Job: hold a pair of motor wires down on top of a brick-built robot, and give a smooth surface above them.

The part bridges two supports of equal height. Each offers one stud, 4.88 mm across and 1.7 mm high, and the two studs are 40 mm apart. Between the supports the floor drops by 3.2 mm, and two wires of 1.7 mm cross there at right angles to the part. The wires lie wholly below the level of the supports. Next to one stud, 8 mm further in, a metal terminal ends 0.2 mm below that level, so nothing may reach below it.

The part has one 8 mm row to itself. Pupils fit it last and must get it off again with a fingernail to change a lead. We need 40,000 a year.

Two studs 40 mm apart are the first and last of six places, so this is a 1 × 6 tile: 47.8 × 7.8 mm and one plate, 3.2 mm, high. Its top is plain.

The underside is flat and level with the supports. It therefore passes 0.2 mm over the terminal and closes the 3.2 mm channel above the wires.

A room 2.0 mm deep takes the 1.7 mm studs. Its walls stand 4.8 mm apart and grip the 4.88 mm studs, and 3.2 mm pegs stand between the stud places. All six places are formed, so the tile also fits anywhere else on the grid.

Round the bottom edge runs a groove 0.3 mm high and 0.3 mm deep, for the fingernail. The two-plate mould parts at the top of that groove, so it costs no slide. The material is ABS, which keeps its clutch through repeated fitting.

CAD program (CadQuery, mm):

```python
"""Tile."""

import cadquery as cq

PITCH = 8.0
PLAY = 0.1                                  # off each side of a piece
PLATE = 3.2
WALL = 1.5
DRAFT = 0.5                                 # degrees, on walls along the pull
SOCKET_H = 2.0                              # the straight part that grips a stud
PEG_D = 3.2


def span(studs):
    """Outside length of a piece of so many studs."""
    return studs * PITCH - 2 * PLAY


WIDTH = span(1)
LONG_STUDS = 6
TILE_GROOVE = 0.3


def sockets(along):
    """The room under a plate: its wall and its pegs grip the studs."""
    return (
        cq.Workplane("XY")
        .rect(WIDTH - 2 * WALL, span(along) - 2 * WALL)
        .rarray(PITCH, PITCH, 1, along - 1)
        .circle(PEG_D / 2)
        .extrude(SOCKET_H)
    )


body = (
    cq.Workplane("XY")
    .workplane(offset=TILE_GROOVE)
    .rect(WIDTH, span(LONG_STUDS))
    .extrude(PLATE - TILE_GROOVE, taper=DRAFT)
)
foot = cq.Workplane("XY").box(
    WIDTH - 2 * TILE_GROOVE,
    span(LONG_STUDS) - 2 * TILE_GROOVE,
    TILE_GROOVE,
    centered=(True, True, False),
)

result = body.union(foot).cut(sockets(LONG_STUDS))
```
